A house water valve needs a wheel that a wet hand can turn. Heights are from the shoulder on the stem where the wheel sits.

- Stem: 8.9 mm round up to the shoulder, then a 6.5 mm square 4.5 mm high, then an M6 thread up to 12.5.
- On top of the hub go a round plate, 19 mm across and 0.5 thick, and an M6 nut 5.2 mm high. The nut must clamp the hub on the shoulder.
- Below: a hexagon nut, 17 mm across flats, reaches up to -2.5 with the valve shut.
- The wheel turns within a 65 mm circle, and nothing may stand above height 20.
- Normal torque is 2 N m; a forced wheel sees 5 N m.
- It stays dry apart from splashes and condensation, and must be easy to see.
- 100,000 a year; price matters more than weight.

Cast iron is cheap and stiff, and this wheel never touches the water inside. I sand cast it and paint it red all over against rust.

Five lobes give wet fingers something to push on. Their tips turn on a 58 mm circle. At 5 N m, two fingers near the lobes push with about 5,000 / (2 × 26) = 96 N each.

The hub is 6 mm thick, 1.5 mm more than the stem's square is high, so the nut clamps the hub and does not bottom on the stem. Its top has a 19 mm flat for the plate. The square hole is 7 mm and stays as cast: 0.5 mm of play saves a broaching step.

Five oval spokes rise from hub to rim. The rim's top lies at 13.3, just above the end of the stem, so the palm rests on the rim and not on the thread. The dish needs a stepped parting in the mould, which I accept.

CAD program (CadQuery, mm):

```python
"""Handwheel. Five oval spokes rise from the hub to the rim.

Heights are taken from the top of the hub, 6 mm above the stem's shoulder.
"""

from math import acos, atan, cos, hypot, pi, radians, sin, tan
import cadquery as cq

DRAFT = 2
SPOKES = 5
RIM_R, RIM_TOP, RIM_MID, RIM_BOTTOM, RIM_DRAFT, RIM_EDGE_R = 23, 7.3, 4, -0.5, 12, 1.6
RIM_IN_R, RIM_IN_DRAFT, RIM_IN_EDGE_R = 19, 4, 1.1
LOBE_R, LOBE_TIP_R, LOBE_FLANK, LOBE_BLEND_R, LOBE_DROP, LOBE_RISE = 29, 2.9, 20, 2.5, 1.5, 2.2
HUB_R, HUB_FLAT_R = 11.8, 9.5
HUB_T, HUB_SQUARE = 6, 7  # the square hole stays as cast
SPOKE_W, SPOKE_BLEND_R = 6.6, 1.5
SPOKE_ROWS = [(9, -1.2, -4.8), (12, -0.5, -5.2), (15, 2.2, -4.1), (18, 5.3, -0.8), (20.5, 6.2, 1.2)]  # radius, top, underside
EDGE = 0.3


def slope(angle):
    return tan(radians(angle))


def rim_outline(z, inset):
    """The outline of the rim and its lobes at height z, moved inward by inset."""
    flank = radians(LOBE_FLANK)
    normal = pi / 2 - flank
    tip_x = LOBE_R - LOBE_TIP_R
    rim_r, tip_r, blend_r = RIM_R - inset, LOBE_TIP_R - inset, LOBE_BLEND_R + inset

    # centre of the blend between the rim and a flank
    reach = RIM_R + LOBE_BLEND_R
    angle = normal - acos((tip_x * sin(flank) + LOBE_TIP_R + LOBE_BLEND_R) / reach)
    bx, by = reach * cos(angle), reach * sin(angle)
    middle = (normal + angle) / 2

    half = [
        (rim_r * cos(angle), rim_r * sin(angle)),
        (bx - blend_r * cos(middle), by - blend_r * sin(middle)),
        (bx - blend_r * cos(normal), by - blend_r * sin(normal)),
        (tip_x + tip_r * cos(normal), tip_r * sin(normal)),
    ]
    between = (rim_r * cos(pi / SPOKES), -rim_r * sin(pi / SPOKES))
    lobe = [between] + [(x, -y) for x, y in half] + [(LOBE_R - inset, 0)] + half[::-1]

    lobes = []
    for i in range(SPOKES):
        c, s = cos(2 * pi * i / SPOKES), sin(2 * pi * i / SPOKES)
        lobes.append([(x * c - y * s, x * s + y * c) for x, y in lobe])

    outline = cq.Workplane("XY", origin=(0, 0, z)).moveTo(*lobes[-1][-1])
    for p in lobes:
        outline = (
            outline.threePointArc(p[0], p[1])
            .threePointArc(p[2], p[3])
            .lineTo(*p[4])
            .threePointArc(p[5], p[6])
            .lineTo(*p[7])
            .threePointArc(p[8], p[9])
        )
    return outline.close().val()


def crown_middle(z, rise):
    """The middle of an arc that leaves the rim's inner radius level and ends past the lobes."""
    run = LOBE_R + 1 - RIM_IN_R
    reach = hypot(run, rise) / 2
    return (RIM_IN_R + reach, z + reach * tan(atan(rise / run) / 2))


def wheel_rim():
    """The rim with its five lobes, drafted both ways from its widest line."""
    depth = RIM_MID - RIM_BOTTOM + 0.5
    inset = depth * slope(RIM_DRAFT)
    plan = cq.Solid.makeLoft(
        [
            rim_outline(RIM_MID - depth, inset),
            rim_outline(RIM_MID, 0),
            rim_outline(RIM_MID + depth, inset),
        ],
        True,
    )
    crown = (
        cq.Workplane("XZ")
        .moveTo(0, RIM_BOTTOM)
        .lineTo(RIM_IN_R, RIM_BOTTOM)
        .threePointArc(crown_middle(RIM_BOTTOM, LOBE_RISE), (LOBE_R + 1, RIM_BOTTOM + LOBE_RISE))
        .lineTo(LOBE_R + 1, RIM_TOP - LOBE_DROP)
        .threePointArc(crown_middle(RIM_TOP, -LOBE_DROP), (RIM_IN_R, RIM_TOP))
        .lineTo(0, RIM_TOP)
        .close()
        .revolve(360, (0, 0, 0), (0, 1, 0))
    )
    rim = cq.Workplane(obj=plan).intersect(crown)
    rim = (
        rim.edges()
        .filter(lambda e: all(hypot(v.X, v.Y) > RIM_IN_R + 2 and abs(v.Z - RIM_MID) > 1 for v in e.Vertices()))
        .fillet(RIM_EDGE_R)
    )
    bore = cq.Solid.makeCone(
        RIM_IN_R - 2 * depth * slope(RIM_IN_DRAFT),
        RIM_IN_R,
        2 * depth,
        cq.Vector(0, 0, RIM_MID - depth),
        cq.Vector(0, 0, 1),
    )
    rim = rim.cut(cq.Workplane(obj=bore))
    return (
        rim.edges("%CIRCLE")
        .filter(lambda e: all(hypot(v.X, v.Y) < RIM_IN_R - 0.01 for v in e.Vertices()))
        .fillet(RIM_IN_EDGE_R)
    )


def hub_square():
    """The hole for the stem; its draft opens it toward the top."""
    square = cq.Sketch().rect(HUB_SQUARE, HUB_SQUARE).vertices().fillet(2 * EDGE)
    return (
        cq.Workplane("XY", origin=(0, 0, -HUB_T - EDGE))
        .placeSketch(square)
        .extrude(HUB_T + 2 * EDGE, taper=-DRAFT)
    )


spoke = cq.Solid.makeLoft(
    [
        cq.Workplane("YZ", origin=(radius, 0, (top + under) / 2))
        .ellipse(SPOKE_W / 2, (top - under) / 2)
        .val()
        for radius, top, under in SPOKE_ROWS
    ]
)
spokes = cq.Compound.makeCompound(
    [spoke.moved(cq.Location((0, 0, 0), (0, 0, 1), i * 360 / SPOKES)) for i in range(SPOKES)]
)

hub = (
    cq.Workplane("XZ")
    .moveTo(HUB_FLAT_R, 0)
    .threePointArc((HUB_R, -HUB_T / 2), (HUB_FLAT_R, -HUB_T))
    .lineTo(0, -HUB_T)
    .lineTo(0, 0)
    .close()
    .revolve(360, (0, 0, 0), (0, 1, 0))
    .rotate((0, 0, 0), (0, 0, 1), 180 / SPOKES)
)
body = hub.union(wheel_rim())


def is_joint(edge):
    """True for an edge where a spoke meets the hub or the rim."""
    middle = cq.Vertex.makeVertex(*edge.positionAt(0.5).toTuple())
    return middle.distance(spokes) < 0.01 and middle.distance(body.val()) < 0.01


wheel = body.union(cq.Workplane(obj=spokes))
wheel = wheel.edges().filter(is_joint).fillet(SPOKE_BLEND_R)
wheel = wheel.cut(hub_square())

result = wheel
```
